This panel is the bonnet and both front mudguards of a utility quad. It keeps mud off the rider and the electronics beneath.

- Datum: ground level at the middle of the front axle; y points back.
- It rests on two posts with M6 threads at x = ±90, y = -105, height 875 mm.
- The front rack stands on two steel sleeves, 14 mm across, which come up through the panel at x = ±380, y = 80. Their seats are 897 mm high and their tops 900 mm; on these stand spacers, 29 mm across, which carry the rack. The rack's underside is at 922 mm.
- Tyres reach 675 mm high at full bump and 550 mm from the middle when straight.
- A tank cover stands between the guards from y = 105 back, 175 mm either side at y = 200 and 210 mm at y = 400.
- Footwells stand under the guards' rear ends, up to 598 mm high.
- Each guard carries a stop button for a 22.3 mm hole, facing back, 700 to 850 mm high.
- Stones, shoots, sun, -5 to 40 °C.
- 40 a year.

At 40 a year a large injection tool would never pay, so the panel is vacuum formed in HDPE, which takes knocks from stones without cracking. The wall is drawn as an even 3 mm, but for two routed circles. Forming stretches the sheet to roughly 1.4 times its area, so a mean of 3 mm takes sheet of about 4 mm, which stays thickest on the crest. Forming asks for flowing surfaces and sloping sides, and the routed outline has 14 mm corners where cracks might otherwise start. Only the guards' lower corners, cut off level at 604 mm, are square; they point outward, where cracks seldom start.

The panel spans 1,088 mm over both guards, and its crest lies on the rack's seats at 897 mm, well clear of the tyres. A deep notch at the back lets the tank cover through.

HDPE grows about 0.15 mm per metre and kelvin. Sun can heat a black panel to some 70 °C, 50 K above the workshop. At the sleeves that moves it 2.9 mm outward and 1.4 mm back from the posts, 3.2 mm in all. Holes of 18 mm round the 14 mm sleeves would leave only 2 mm, so they are 22 mm wide, which leaves 4 mm. The rack should clamp the sleeves and not the plastic. But the sleeves end 3 mm above their seats, and a crest of 4 mm sheet can stand 1 mm higher. So the panel is also routed down to 2.8 mm from above, in a 38 mm circle round each of these holes, which leaves 0.2 mm under the spacers. The post holes are 8 mm for M6 screws.

The same heat lengthens the guards by 2.2 mm below the crest, and the footwells, 318 mm high and also of HDPE, grow 2.4 mm up toward them. That is 4.6 mm. Guards cut off at 600 mm would leave a gap of only 2 mm, and the edges would meet where they cross. So the guards are cut off at 604 mm, which leaves 6 mm.

The buttons sit in the guards' rear slopes, 778 mm high. A 170 × 14 mm vent slot crosses the bonnet.

CAD program (build123d, mm):

```python
"""Front wing."""

from build123d import *

SIDES = (1, -1)  # left, right; the nose points to -y, and the front axle lies at y = 0
X, Y, Z = Vector(1, 0, 0), Vector(0, 1, 0), Vector(0, 0, 1)
UP = (Align.CENTER, Align.CENTER, Align.MIN)
SKIN = 3
PANEL_HOLE = 8
RACK_HOLE = 22  # the panel moves 3.2 mm round the 14 mm sleeves in the sun
RACK_SPOT = (38, 2.8)  # routed from above round each rack hole, so that the spacers clear the panel: diameter and wall left
TRIM_ROUND = 14
BONNET_Z = 875
CREST_Z = 897
WING_FOOT_Z = 600
WING_CUT_Z = 604  # room for guards and footwells to grow toward each other
FRONT_SLOPE = ((215, CREST_Z), (400, WING_FOOT_Z))  # the front wing's back: y and z of its top and its foot
FRONT_WING_NET = [
    [(85, -312, 755), (122, -312, 755), (150, -306, 755), (215, -300, 760), (290, -276, 780), (400, -224, 840), (452, -198, 856), (500, -186, 812), (538, -160, 752), (575, -140, 695)],
    [(85, -276, 812), (122, -276, 812), (150, -272, 800), (215, -265, 800), (290, -242, 822), (400, -192, 879), (452, -168, 899), (500, -154, 856), (538, -120, 798), (575, -100, 730)],
    [(85, -238, 875), (122, -238, 875), (150, -232, 820), (215, -225, 816), (290, -205, 830), (400, -165, 882), (452, -140, 899), (500, -120, 872), (538, -80, 826), (575, -65, 755)],
    [(85, -140, 875), (122, -140, 875), (150, -150, 846), (215, -160, 838), (290, -145, 844), (400, -110, 886), (452, -90, 897), (500, -75, 886), (538, -45, 846), (575, -35, 775)],
    [(85, -50, 875), (122, -50, 875), (150, -50, 875), (215, -50, 875), (290, -45, 885), (400, -40, 895), (452, -35, 897), (500, -30, 894), (538, -10, 860), (575, -5, 788)],
    *[[*((x, y, CREST_Z) for x in (85, 122, 150, 215, 290, 400, 452, 500)), (538, y + 8, 868), (575, y + 8, 795)] for y in (10, 130)],
    *[[*((x, y, z) for x in (85, 122, 150, 215, 290, 400, 452, 500)), (538, y - 14, z - 24), (575, y - 30, z - 88)]
      for y, z in [[a + (b - a) * k for a, b in zip(*FRONT_SLOPE)] for k in (0, 0.25, 0.7, 1.1)]],
]
FRONT_WING_TRIM = [(150, -284), (220, -274), (290, -248), (448, -174), (515, -160), (544, -80), (544, 430), (214, 430), (208, 330), (190, 200), (165, 100)]
BONNET_VENT = (170, 14)
BONNET_VENT_Y = -176
RACK_FOOT_X = 380
FRONT_BOW_Y = 80
RAIL_X = 90
BONNET_POST_Y = -105
STOP_HOLE = 22.3


def at(point, z_dir=Z, x_dir=None):
    """The place at a point, with its z along z_dir."""
    z_dir = Vector(z_dir).normalized()
    x_dir = Vector(x_dir) if x_dir is not None else Y if abs(z_dir.X) > 0.9 else X
    return Location(Plane(Vector(point), x_dir - z_dir * x_dir.dot(z_dir), z_dir))


def both(half):
    """An outline from its half at +x."""
    return [*half, *((-x, *rest) for x, *rest in half[::-1])]


def boss(points, along, d, length, mode=Mode.ADD):
    """Cylinders that start at the points."""
    with Locations(*[at(p, along) for p in points]):
        Cylinder(d / 2, length, align=UP, mode=mode)


def bore(points, along, d, depth):
    boss(points, along, d, depth, Mode.SUBTRACT)


def prism(outline, height, radius=0, plane=Plane.XY, mode=Mode.ADD):
    """An outline with rounded corners, extruded from a plane."""
    with BuildSketch(plane) as sketch:
        Polygon(*outline, align=None)
        if radius:
            fillet(sketch.vertices(), radius)
    extrude(sketch.sketch, height, dir=plane.z_dir, mode=mode)


def whole_net(half, base, draft):
    """A net, mirrored and led down to the level base all round."""
    def foot(p, dx, dy):
        return Vector(p.X + dx * draft * (p.Z - base), p.Y + dy * draft * (p.Z - base), base)

    def skirted(row, dy):
        return [foot(row[0], -1, dy), *(foot(p, 0, dy) if dy else p for p in row), foot(row[-1], 1, dy)]

    rows = [[Vector(-x, y, z) for x, y, z in row[::-1]] + [Vector(p) for p in row] for row in half]
    return [skirted(rows[0], -1), *(skirted(row, 0) for row in rows), skirted(rows[-1], 1)]


def grown(net, wall):
    """The net of the face that lies one wall further out."""
    normals = {(i, j): (net[i + 1][j + 1] - net[i][j]).cross(net[i + 1][j] - net[i][j + 1]).normalized()
               for i in range(len(net) - 1) for j in range(len(net[0]) - 1)}

    def shift(i, j):
        near = [normals[k] for k in ((i, j), (i - 1, j), (i, j - 1), (i - 1, j - 1)) if k in normals]
        mean = sum(near, Vector()) / len(near)
        mean = mean if len(near) == 4 else Vector(mean.X, mean.Y, 0)
        return mean * wall / mean.dot(mean)

    return [[p + shift(i, j) for j, p in enumerate(row)] for i, row in enumerate(net)]


def patches(net):
    """The smooth face of a net, as quadratic patches, and its rim."""
    def divided(row):
        return [row[0], *(q for a, b in zip(row[1:-2], row[2:-1]) for q in (a, (a + b) / 2)), *row[-2:]]

    grid = [divided(column) for column in zip(*map(divided, net))]
    faces = [Face.make_bezier_surface([row[j:j + 3] for row in grid[i:i + 3]])
             for i in range(0, len(grid) - 1, 2) for j in range(0, len(grid[0]) - 1, 2)]
    return faces, Wire([e for f in faces for e in f.edges() if abs((e @ 0.5).Z - net[0][0].Z) < 1e-6])


def panel(net):
    """A formed sheet over a net."""
    (inner, inner_rim), (outer, outer_rim) = patches(net), patches(grown(net, SKIN))
    return Solid(Shell([*inner, *outer, Face(outer_rim, [inner_rim])])).fix()


def on_slope(slope, x, share):
    """The place on the outside of a wing's slope that faces backward."""
    (y0, z0), (y1, z1) = slope
    return at((x, y0 + (y1 - y0) * share, z0 + (z1 - z0) * share), (0, z0 - z1, y1 - y0)) * Pos(0, 0, SKIN)


FRONT_WING_FORM = whole_net(FRONT_WING_NET, 460, 0.7)
FRONT_STOPS = [on_slope(FRONT_SLOPE, s * 400, 0.4) for s in SIDES]

with BuildPart() as part:
    add(panel(FRONT_WING_FORM))
    prism(both(FRONT_WING_TRIM), 400, TRIM_ROUND, Plane.XY.offset(WING_CUT_Z), Mode.INTERSECT)
    bore([(s * RAIL_X, BONNET_POST_Y, BONNET_Z - 1) for s in SIDES], Z, PANEL_HOLE, 5)
    bore([(s * RACK_FOOT_X, FRONT_BOW_Y, CREST_Z - 1) for s in SIDES], Z, RACK_HOLE, 5)
    bore([(s * RACK_FOOT_X, FRONT_BOW_Y, CREST_Z + RACK_SPOT[1]) for s in SIDES], Z, RACK_SPOT[0], 5)
    with BuildSketch(Plane.XY.offset(BONNET_Z - 1)):
        with Locations((0, BONNET_VENT_Y)):
            SlotOverall(*BONNET_VENT)
    extrude(amount=5, mode=Mode.SUBTRACT)
    with Locations(*FRONT_STOPS):
        Cylinder(STOP_HOLE / 2, 10, mode=Mode.SUBTRACT)

result = part.part
```
